- Outer half of a band that holds a small camera box on a drone's sloping leg.
- Datum: leg axis; x points away from the box, z along the leg.
- Leg: carbon tube, 28 outside, 1 wall. It must not be drilled for this part or crushed, and the box must not slip or turn.
- Other half: part of the box, 10 wide along the leg, with its flat faces at x = -0.75.
- Two 2.9 x 13 thread-forming screws with 5.5 heads go in from the outside at y = ±21.5, into the box.
- The box weighs under 100 g, with its middle 37 from the leg. It sees vibration and hard landings.
- One per aircraft, 30 a year. Rain and mud.

The band grips by friction, so it must close on the tube before its ends touch. I start this half at x = 0.75, which leaves a 1.5 mm gap for the screws to pull on.

It is printed in PA12, which doesn't mark the carbon. The band is 10 mm wide and 3 mm thick, bored to the tube's 28 mm.

Flat ears alone would bend under the screws, which pull 7.5 mm outside the tube. So a 1.5 mm rib runs along each edge, from ear to ear round the back, and makes the band a channel. The 7 mm between the ribs takes the 5.5 mm screw heads.

The ears are 4 mm thick. A 13 mm screw then reaches 7.5 mm into the box's half.

The model, in CadQuery:

```python
"""Leg clamp."""

import cadquery as cq

TUBE_D = 28
BAND_W, BAND_T, BAND_GAP, BAND_SCREWS, BAND_EAR, BAND_RIB = 10, 3, 1.5, 43, 4, (17, 1.5)
CLEAR = {2: 2.4, 2.2: 2.6, 2.9: 3.3, 3: 3.4, 4: 4.5, 5: 5.5}  # clearance holes


def clamp_band(side, ear):
    """Half of the band round the leg, on the inner (-1) or outer (1) side."""
    ears = cq.Workplane("XY").box(2 * ear + BAND_GAP, BAND_SCREWS + 9, BAND_W).edges("|Z").fillet(1.5)
    band = cq.Workplane("XY").circle(TUBE_D / 2 + BAND_T).extrude(BAND_W / 2, both=True).union(ears)
    if side < 0:
        band = band.union(cq.Workplane("XY").box(22, 22, BAND_W).translate((-11, 0, 0)))  # out to the box
    band = band.cut(cq.Workplane("XY").circle(TUBE_D / 2).extrude(BAND_W, both=True))
    half = cq.Workplane("XY").box(50, 100, 2 * BAND_W).translate((side * (BAND_GAP / 2 + 25), 0, 0))
    return band.intersect(half)


clamp = clamp_band(1, BAND_EAR)
for z in (-BAND_W / 2, BAND_W / 2 - BAND_RIB[1]):
    rib = (
        cq.Workplane("XY", origin=(BAND_GAP / 2, 0, z))
        .box(BAND_RIB[0], BAND_SCREWS + 13, BAND_RIB[1], centered=(False, True, False))
        .edges("|Z")
        .fillet(1.5)
        .cut(cq.Workplane("XY").circle(TUBE_D / 2).extrude(BAND_W, both=True))
    )
    clamp = clamp.union(rib)

screws = (
    cq.Workplane("YZ")
    .rarray(BAND_SCREWS, 1, 2, 1)
    .circle(CLEAR[2.9] / 2)
    .extrude(10, both=True)
)

result = clamp.cut(screws)
```
